The box joins a fan to the perforated plate that holds a label on a robot's labelling head. Datum: the fan's axis and lower face; x points to the nose.

- Fan above: 92 mm square, throat Ø88. Four M4 screws on an 82.5 mm square come up from inside the box; heads Ø7 x 4.
- Plate below: flat, x -48 to 95, 96 wide. Its 60 holes of Ø4 span x -35 to 77 and y ±32, and all need a free air path.
- Plate screws: M3 at (-43, ±27) and (60, ±43). The plate comes off for cleaning.
- A hand may press the middle of the plate upward with 140 N.
- Height: 35 mm at most.
- Indoor use, 600 a year. The tool must be simple, without slides.

A tool without slides means that every feature must draw along one direction. The box is open below, with 1° of draft inside, walls 2.5 mm thick at the rim and a 3 mm roof. It is moulded in ABS, in a tool of two halves.

It is 27 mm high, which leaves 20 mm for air below the heads of the M4 screws. Beyond the fan only 18 of the 60 holes need air, so from x 48 the roof slopes down to a 2 mm tip. That saves plastic and still leaves about 9 mm of height over the last row.

The roof has an 88 mm opening to match the fan. The fan's edge lies almost over the side walls, so a push on the plate passes up the walls and hardly bends the roof.

Four bosses grow out of the walls, outside the hole field. They take M3 threaded inserts, because the plate comes off repeatedly and threads in ABS would wear. Each insert hole runs on up the boss, so no thick lump is left to sink.

The part in OpenSCAD (millimetres):

```openscad
// Suction box.

$fn = 192;

HEAD_SIDE = 96;
HEAD_ROOF = 3;
HEAD_WALL = 2.5;
DRAFT = 1;
FAN_SCREWS = 82.5;
FAN_THROAT = 88;
BOX_HEIGHT = 27;
BOX_NOSE = 95;
BOX_TIP = 2;
BOX_CORNER = 3.5;
SOLE_SCREWS = [[-43, -27], [-43, 27], [60, -43], [60, 43]];
eps = 0.01;

half = HEAD_SIDE / 2;
length = HEAD_SIDE / 2 + BOX_NOSE;
slope = (BOX_HEIGHT - BOX_TIP) / (BOX_NOSE - HEAD_SIDE / 2);

// Centres of the rounded corners, shared by the box and its room.
box_corners = [
    for (x = [-half + BOX_CORNER, BOX_NOSE - BOX_CORNER], y = [-1, 1])
        [x, y * (half - BOX_CORNER)]
];
fan_corners = [for (x = [-1, 1], y = [-1, 1]) [x, y] * FAN_SCREWS / 2];

module bored(places, d, depth) {
    for (p = places)
        translate([p.x, p.y, -depth - eps])
            cylinder(h = depth + 2 * eps, d = d);
}

// A drafted hole for a threaded insert, which also cores the boss out.
module insert_seat(place, d, depth) {
    mouth = (d + 1.04) / 2;
    translate([place.x, place.y, -BOX_HEIGHT - eps])
        cylinder(h = depth + eps, r1 = mouth + eps / 100, r2 = mouth - depth / 100);
}

// A hull of drafted posts from z = bottom to top, with radius r at the sole.
module drafted(places, r, draft, bottom, top) {
    hull()
        for (p = places)
            translate([p.x, p.y, bottom])
                cylinder(
                    h = top - bottom,
                    r1 = r - (bottom + BOX_HEIGHT) * tan(draft),
                    r2 = r - (top + BOX_HEIGHT) * tan(draft)
                );
}

// Everything above the sloping roof, lowered square to it by depth.
module above_ramp(depth = 0) {
    translate([half, 0, 0])
        rotate([0, atan(slope), 0])
            translate([-length, -HEAD_SIDE, -depth])
                cube([2 * length, 2 * HEAD_SIDE, length]);
}

module room() {
    difference() {
        drafted(box_corners, BOX_CORNER - HEAD_WALL, DRAFT, -BOX_HEIGHT - eps, -HEAD_ROOF);
        // Screw bosses, joined to the nearest wall.
        for (p = SOLE_SCREWS)
            drafted(
                [p, p + (p.x < 0 ? [-10, 0] : [0, 10 * sign(p.y)])],
                4, -DRAFT, -BOX_HEIGHT - 2 * eps, -HEAD_ROOF + eps
            );
        above_ramp(HEAD_ROOF);
    }
}

difference() {
    drafted(box_corners, BOX_CORNER, DRAFT, -BOX_HEIGHT, 0);
    above_ramp();
    room();
    bored([[0, 0]], FAN_THROAT, HEAD_ROOF);
    bored(fan_corners, 4.5, HEAD_ROOF);
    for (p = SOLE_SCREWS)
        insert_seat(p, 3, BOX_HEIGHT - HEAD_ROOF - max(0, p.x + 3 - half) * slope);
}
```
